- Covers the open front of an aluminium beam, in which a guide and belt run, against lint.
- The beam's mouth is 56 mm high. Carriages reach out through it above and below the cover, on arms whose inner faces are 37 mm apart.
- In front of the cover, the carriages' plates leave 12 mm from the beam's front face.
- Behind the cover, one carriage's belt clamp stands 3.5 mm back from the beam's front face.
- Fixing is possible only on the end housings, flush with the beam's front: M3 threads at ±888 mm from the middle, ±7 mm from the centre line. The housings' walls end at ±894 mm.
- The beam moves forward and back at 4 m/s² in work, and at 10 m/s² in an emergency stop.
- Room temperature varies by 20 °C.
- 120 a year.

Held only at its ends, the cover must span 1776 mm without touching the carriages. A flat 3 mm aluminium strip would bow about 27 mm at 4 m/s². A flat tube of 35 × 10 mm with 1.5 mm walls weighs 0.34 kg/m and bows 1.3 mm, within the 2 mm left in front of it. Its own weight sags it 0.4 mm, against 1 mm to each arm.

It stays within the 2 mm only if the acceleration builds up over 0.1 s or more, and the motion controller must be set so. The tube swings at about 10 Hz, and a sudden start would throw it out to 2.6 mm, onto a carriage.

At 10 m/s² it would bow about 3 mm, or 6 mm if the brakes bite at once, and may brush a carriage. I accept that in an emergency stop.

The material is 6063, so it grows as the beam does. Steel would differ by 0.4 mm over 20 °C.

It is sawn to 1788 mm, drilled in a jig and anodised. Extruded tube may be 1.3 mm out of straight over this length, which would use up the gaps. So before drilling, each length is laid against a straightedge, edgewise and flatwise, and is then drilled to arch upward and to the rear. One that arches more than 1 mm is straightened or rejected. At 1 mm it stands 0.6 mm high after its sag, and reaches about 2.3 mm to the rear in work, against 3.5 mm. The upper edge gets a light punch mark near one end, which shows through the anodising: the holes also fit upside down, and the cover would then hang 1.4 mm low, onto an arm. The screws clamp only the rear wall, through 3.4 mm holes; their heads enter by 6.5 mm holes in the front wall. Clamping through both walls would crush the tube.

The model, in OpenSCAD:

```openscad
// Beam cover.

$fn = 96;
eps = 0.01;

SIDES = [-1, 1];
CLEARANCE = 3.4;  // M3, ISO 273
BEAM_X = 882;
HOUSING_WALL = 12;
COVER_H = 35;  // a flat tube, which is stiff and grows as the beam does
COVER_D = 10;
COVER_T = 1.5;
COVER_WAY = 6.5;
COVER_SCREWS = [for (s = SIDES) [6, s * 7]];  // x outward from the end of the beam, and z

long = 2 * (BEAM_X + HOUSING_WALL);

// Holes for the screws through the wall whose front is at y.
module bore(d, y) {
    for (s = SIDES, screw = COVER_SCREWS)
        translate([s * (BEAM_X + screw[0]), y - eps, screw[1]])
            rotate([-90, 0, 0])
                cylinder(d = d, h = COVER_T + 2 * eps);
}

difference() {
    translate([-long / 2, -COVER_D, -COVER_H / 2])
        cube([long, COVER_D, COVER_H]);
    translate([-long / 2 - eps, COVER_T - COVER_D, COVER_T - COVER_H / 2])
        cube([long + 2 * eps, COVER_D - 2 * COVER_T, COVER_H - 2 * COVER_T]);
    bore(CLEARANCE, -COVER_T);
    bore(COVER_WAY, -COVER_D);
}
```
